The dial of a toy safe needs a bright surround with a mark at twelve o'clock, against which the child reads the number.

Heights are from the door's front face, radii from the dial's axis. The door is 0.91 mm thick and has two slots, 3.6 mm wide and 1 mm high, centred 17.3 mm above and below the axis. The dial is 27 mm across, and the top of its edge stands 4.8 mm high. It is fitted from the front after the surround, and must turn without touching it. Behind the door a spacer 25 mm across turns on the same axis.

There is no working load, only fingers and knocks. It should not come off by hand, and it must not turn. Yearly need: 200,000, at low cost.

A thin bright ring with no working load suits a small drawn cup, so I use 0.38 mm DC01, pierced out and chrome-plated.

It is 35 mm across and 5.6 mm high. The bore is 27.5 mm, so the 27 mm dial passes through afterwards and turns with 0.25 mm a side. The slots alone would let the ring sit 0.3 mm off centre and rub the dial, so the tool that folds the tabs must centre the ring on the door's hole for the dial's spindle. From a crest of 1.8 mm radius the ring slopes inward at 40 degrees to a narrow lip about 4.8 mm high, level with the dial's edge, so the eye runs straight from mark to number.

The mark is a round dimple 0.35 mm deep in the crest. Pressed in, it can't wear off as print would.

Two tabs, 3 mm wide, continue the skirt through the door's slots and are folded behind it. That holds the ring and stops it turning without any extra part. They fold inward by 3 mm and end 14.3 mm from the axis, which leaves 1.8 mm to the turning spacer. The sheet is soft and thin enough to fold on the finished door.

CAD program (CadQuery, mm):

```python
"""Bezel. Two tabs pass through the door and are folded inward behind it."""

from math import cos, radians, sin, tan
import cadquery as cq

DOOR_T = 0.91
BEZEL_D, BEZEL_H, BEZEL_R, BEZEL_BORE = 35, 5.6, 1.8, 27.5
BEZEL_SLOPE, BEZEL_LIP, INDEX_R, INDEX_DEPTH = 40, 0.6, 1.2, 0.35
BEZEL_T = 0.38
TAB_W = 3
TAB_FOLD = 3


def bezel_form(inset, foot):
    """The outside of the drawn bezel (inset 0) or its inside (inset BEZEL_T), as a solid down to z = foot."""
    crest_x, crest_z, r = BEZEL_D / 2 - BEZEL_R, BEZEL_H - BEZEL_R, BEZEL_R - inset
    end = radians(90 + BEZEL_SLOPE)
    form = (
        cq.Workplane("XZ")
        .moveTo(crest_x + r, crest_z)
        .threePointArc(
            (crest_x + r * cos(end / 2), crest_z + r * sin(end / 2)),
            (crest_x + r * cos(end), crest_z + r * sin(end)),
        )
        .polarLine(BEZEL_LIP + inset * tan(radians(BEZEL_SLOPE / 2)), 180 + BEZEL_SLOPE)
        .hLineTo(0)
        .vLineTo(foot)
        .hLineTo(crest_x + r)
        .close()
        .revolve(360, (0, 0), (0, 1))
    )
    index = cq.Workplane("YZ", origin=(0, crest_x, BEZEL_H + INDEX_R - INDEX_DEPTH)).sphere(INDEX_R + inset)
    return form.cut(index)


folded = True

tab_r, tab_z = (BEZEL_D - BEZEL_T) / 2, -DOOR_T - BEZEL_T / 2
if folded:
    inside_r = BEZEL_T / 2
    outside_r = inside_r + BEZEL_T
    tab = (
        cq.Workplane("YZ")
        .moveTo(BEZEL_D / 2, 0)
        .vLineTo(tab_z - BEZEL_T / 2 + outside_r)
        .tangentArcPoint((-outside_r, -outside_r))
        .hLineTo(tab_r - TAB_FOLD)
        .vLine(BEZEL_T)
        .hLineTo(BEZEL_D / 2 - outside_r)
        .tangentArcPoint((inside_r, inside_r))
        .vLineTo(0)
        .close()
        .extrude(TAB_W / 2, both=True)
    )
else:
    tab = (
        cq.Workplane("YZ")
        .center(tab_r, (tab_z - TAB_FOLD) / 2)
        .rect(BEZEL_T, TAB_FOLD - tab_z)
        .extrude(TAB_W / 2, both=True)
    )

bezel = (
    bezel_form(0, 0)
    .cut(bezel_form(BEZEL_T, 0))
    .cut(cq.Workplane("XY").circle(BEZEL_BORE / 2).extrude(BEZEL_H, both=True))
    .union(tab)
    .union(tab.mirror("XZ"))
)

result = bezel
```
